The forearm of a robot is cast hollow, and the foundry core leaves an opening in one flat side. It has to be closed against spatter and fingers.

- The opening is 86 mm long and 44 mm wide with rounded corners.
- The flat round it is 64 mm wide; beyond that the casting curves away.
- Two M5 threads lie on the opening's long centre line, 55 mm to each side of its middle.
- A second plate on the same flat begins 96 mm from the middle, on one side.
- There is no load beyond a knock. The forearm rolls up to 300° each way, so nothing should stick out far or shake loose.
- No seal is needed, as only sheathed cables lie behind.

Make 1,500 a year.

A flat plate is enough. It is laser cut from 3 mm mild steel and painted, with no bends and no tool to pay for.

At 130 × 62 mm it stays on the 64 mm flat, so it lies down without rocking on the curved edges. It overlaps the opening by 9 mm along the sides and 22 mm at the ends. The longer ends make room for the two 5.5 mm holes, each 10 mm from the plate's edge and 12 mm from the opening. The plate stops 31 mm short of the second one.

The corners are rounded by 12 mm, so none catches a sleeve or hose as the forearm rolls. Two screws hold so light a plate, and thread lock keeps them from working loose.

CAD program (build123d, mm):

```python
"""Long window cover. The origin lies on the forearm's roll axis, x runs along it and y out of the flat; the opening's middle is at (386, 98, 0)."""

import math
from typing import NamedTuple
from build123d import *

PITCH = {3: 0.5, 4: 0.7, 5: 0.8, 6: 1, 8: 1.25, 10: 1.5, 12: 1.75, 16: 2, 20: 2.5, 24: 3}
TAP_DRILL = {3: 2.5, 4: 3.3, 5: 4.2, 6: 5, 8: 6.8, 10: 8.5, 12: 10.2, 16: 14, 20: 17.5, 24: 21}
CLEARANCE = {3: 3.4, 4: 4.5, 5: 5.5, 6: 6.6, 8: 9, 10: 11, 12: 13.5, 16: 17.5}
X, Y, Z = Vector(1, 0, 0), Vector(0, 1, 0), Vector(0, 0, 1)


def spot(at, up, x=None):
    """A place on a face: its z points out of the work."""
    return Plane(Vector(at), x or (Y if abs(up.X) > 0.9 else X), up).location


def joined(arcs):
    """A face bounded by arcs (start, middle, end) and the lines between them."""
    edges = []
    for (a, mid, b), following in zip(arcs, arcs[1:] + arcs[:1]):
        if (a - b).length > 1e-6:
            edges.append(Edge.make_three_point_arc(a, mid, b))
        if (b - following[0]).length > 1e-6:
            edges.append(Edge.make_line(b, following[0]))
    return Face(Wire(edges))


def outline(corners, inset=0.0):
    """A polygon of corners (x, y) or (x, y, radius), moved in by inset."""
    points = [Vector(*c[:2]) for c in corners]
    hand = math.copysign(1, sum(a.cross(b).Z for a, b in zip(points, points[1:] + points[:1])))
    arcs = []
    for k, p in enumerate(points):
        u, v = (p - points[k - 1]).normalized(), (points[(k + 1) % len(points)] - p).normalized()
        turn = math.atan2(u.cross(v).Z, u.dot(v))
        inward = (Z.cross(u) + Z.cross(v)).normalized() * hand
        p = p + inward * (inset / math.cos(turn / 2))
        side = math.copysign(1, turn * hand)
        r = max(corners[k][2] - inset * side, 1.5) if len(corners[k]) > 2 else 0
        leg = r * math.tan(abs(turn) / 2)
        arcs.append((p - u * leg, p + inward * (side * r * (1 / math.cos(turn / 2) - 1)), p + v * leg))
    return joined(arcs)


def oblong(x0, x1, y0, y1, r=0):
    return [(x, y, r)[: 3 if r else 2] for x, y in ((x0, y0), (x1, y0), (x1, y1), (x0, y1))]


def level(axis, at):
    """The sketch plane across an axis: (y, z) across X, (x, z) across Y, (x, y) across Z."""
    return Plane.YZ.offset(at) if axis == X else Plane.XZ.offset(-at) if axis == Y else Plane.XY.offset(at)


def pad(sketch, axis, start, end, draft=0, edge=0, foot=0):
    """A sketch extruded from start to end with draft, its far edge and its foot rounded."""
    face, way = level(axis, start) * sketch, axis * (end - start)
    face = face if face.normal_at().dot(way) > 0 else -face
    solid = Solid.extrude_taper(face, way, draft) if draft else Solid.extrude(face, way)
    for r, at in ((edge, end), (foot, start)):
        if r:
            solid = solid.fillet(r, [e for e in solid.edges() if all(abs((e @ t).dot(axis) - at) < 1e-3 for t in (0, 0.5, 1))])
    return solid


def spun(corners, at=Location()):
    """A profile of corners (r, z) or (r, z, radius), revolved about the z of a place."""
    return at * Solid.revolve(Plane.XZ * outline(corners), 360, Axis.Z)


def cut(*tools):
    add(list(tools), mode=Mode.SUBTRACT)


class Drilled(NamedTuple):
    """A drilled hole, perhaps tapped, reamed or countersunk; depth is that of the full diameter."""

    at: Location
    d: float
    depth: float
    tap: float = 0
    thread: float = 0
    pitch: float = 0
    ream: bool = False
    sink: float = 0

    def solid(self):
        r, mouth = self.d / 2, (self.tap or self.d) / 2
        top = [(self.sink / 2, 0), (mouth, mouth - self.sink / 2)] if self.sink else [(mouth, 0)]
        thread = [(mouth, -self.thread), (r, -self.thread)] if self.tap else []
        return spun([(0, 0), *top, *thread, (r, -self.depth), (0, -self.depth - 0.3 * self.d)], self.at)


def tapped(at, size, thread, pitch=0):
    step = pitch or PITCH[size]
    return Drilled(at, size - pitch if pitch else TAP_DRILL[size], thread + math.ceil(2 * step), size, thread, pitch)


class Screws(NamedTuple):
    """A set of like screws, those from M10 up of class 12.9: each spot is the seat of a head, grip what they clamp."""

    size: int
    length: int
    grip: float
    spots: list

    def clear(self, start=0.0, sink=0):
        return [Drilled(s * Pos(0, 0, -start), CLEARANCE[self.size], self.grip - start + 1, sink=sink) for s in self.spots]

    def tapped(self, through=0):
        reach = through + 2 * PITCH[self.size] + 1 if through else self.length - self.grip + 1.5 * PITCH[self.size]
        return [tapped(s * Pos(0, 0, -self.grip), self.size, math.ceil(reach)) for s in self.spots]

    def seen(self, place):
        return self._replace(spots=[place * s for s in self.spots])


def machine(*features):
    for group in features:
        cut(*[f.solid() for f in group])


TUBE_FLATS = 196
WINDOW_Y, WINDOWS = TUBE_FLATS / 2, [(321, 451), (482, 534)]
WINDOW_SCREWS = Screws(5, 12, 3, [spot((x, WINDOW_Y + 3, 0), Y) for a, b in WINDOWS for x in (a + 10, b - 10)])
k = 0

with BuildPart() as cover:
    add(pad(outline(oblong(*WINDOWS[k], -31, 31, 12)), Y, WINDOW_Y, WINDOW_Y + WINDOW_SCREWS.grip))
    machine(WINDOW_SCREWS.clear()[2 * k : 2 * k + 2])

result = cover.part
```
